Narrow paper rolls, 57.5 mm wide and up to 50 across, need a guide at each end to keep them centred in a printer built for wider paper. The guide slides on a 10 mm spindle with a lengthwise groove 2.5 wide, lying from 0.5 on one side of the centre plane to 2 on the other, its floor 0.8 from the axis. The spindle's ends, 7.5 across, lie in slots in the bay's side walls, which the guide must not foul at its widest setting. A row of V-notches, 1 deep, 1.4 apart and with 58 degree flanks, runs 42 degrees round from the groove, on the side away from its offset. The guide must stay put against a side push of 5 N, yet move by hand with less than 15 N, and stand square to the spindle. The bay's floor is 25.7 from the axis. Each printer has two, so 100,000 are made a year.

A catch that relied on friction would loosen as it wore, so a tooth drops into the notches. It sits on a spring arm, 16 long and 2.1 thick, cut out of the disc itself. Acetal suits this: springy, slippery and mouldable in one piece.

The tooth lies 0.84 deep with the arm unbent, so nothing creeps in storage. Over a crest the arm gives 4.3 N/mm x 0.84 = 3.6 N at 1% strain. With the steep flanks and friction of 0.2, that takes about 10 N to slide, between the two limits.

Until the tooth hops, that push also bends the arm sideways, across its width of 2.8: 10 N / 7.6 N/mm = 1.3, which adds 2% strain. Acetal stands the 3% in all, as its limit for repeated snaps is about 4%, but not at a sharp corner. So the two inside corners at the arm's root, where the strain is highest, each have a radius of 0.6. A push of 5 N shifts the guide by about 0.9; it stays in its notch and springs back.

A disc 2.8 thick would tip on its bore, so the key stands out of both faces to 6 long. It is 2.2 wide and off-centre like the groove, which keeps the tooth over its notches. At 41 across, the disc clears the floor by 5. Five round holes pierce it. The mould parts through the middle of the thickness.

CAD program (CadQuery, mm):

```python
"""Guide disc. Its pawl lies beside the bore, on +y; the key stands 42 degrees round from the tooth, toward -x."""

import math
import cadquery as cq

RIB_DRAFT = 0.6
SPINDLE_D = 10
JOURNAL_D = 7.5
RACK_DEPTH = 1
RACK_FLANK = 58
RACK_ANGLE = 222
DISC_D = 41
DISC_T = 2.8
KEYWAY, KEYWAY_FLOOR, KEY_L = (-0.5, 2), 0.8, 6  # off the middle, so that a disc goes on one way only; the key stands out of both faces and keeps the disc square
PAWL = (16, 2.1)  # a spring arm whose tooth lies 0.84 deep in a notch; it is bent only while the disc is moved, so it cannot creep


def key(outer, z):
    """The key's plan at height z, reaching out to the given radius."""
    x = (KEYWAY[0] + 0.15, KEYWAY[1] - 0.15)
    y = (-outer, -KEYWAY_FLOOR - 0.1)
    return (
        cq.Workplane("XY", origin=(0, 0, z))
        .transformed(rotate=(0, 0, RACK_ANGLE))
        .moveTo(sum(x) / 2, sum(y) / 2)
        .rect(x[1] - x[0], y[1] - y[0])
    )


r, (length, thick) = SPINDLE_D / 2 + 0.1, PAWL

disc = (
    cq.Workplane("XY", origin=(0, 0, -DISC_T / 2))
    .circle(DISC_D / 2)
    .extrude(DISC_T)
    .edges("%CIRCLE")
    .chamfer(0.4)
)
bore = cq.Workplane("XY", origin=(0, 0, -DISC_T / 2)).circle(r).extrude(DISC_T)
slot = (
    cq.Workplane("XY")
    .box(length + 2.6, thick + 2.8, DISC_T, centered=(False, False, True))
    .edges("|Z")
    .fillet(0.6)
    .translate((-2.6, r - 1.3, 0))
)
arm = (
    cq.Workplane("XY")
    .box(length + 1.3, thick, DISC_T, centered=(False, False, True))
    .translate((-1.3, r + 0.1, 0))
)
holes = (
    cq.Workplane("XY", origin=(0, 0, -DISC_T / 2))
    .polarArray(14, 95, 60, 5, fill=False)
    .circle(3.2)
    .extrude(DISC_T)
)
disc = (
    disc.cut(bore)
    .cut(slot)
    .union(arm)
    .edges(cq.selectors.BoxSelector((length - 0.1, r, -1), (length + 0.1, r + thick + 0.2, 1)))
    .fillet(0.6)  # the inside corners at the arm's root, where the strain is highest
    .union(key(r + 1, -DISC_T / 2).extrude(DISC_T))
    .cut(holes)
)

rib = key(JOURNAL_D / 2 - 0.5, DISC_T / 2).extrude((KEY_L - DISC_T) / 2, taper=RIB_DRAFT)
disc = disc.union(rib).union(rib.mirror("XY"))

tip, flank = SPINDLE_D / 2 - RACK_DEPTH, math.tan(math.radians(RACK_FLANK))
tooth = (
    cq.Workplane("YZ", origin=(-1.3, 0, 0))
    .polyline([(tip + abs(u) * flank, u) for u in (-0.8, -0.1, 0.1, 0.8)])
    .close()
    .extrude(2.6)
)

result = disc.union(tooth)
```
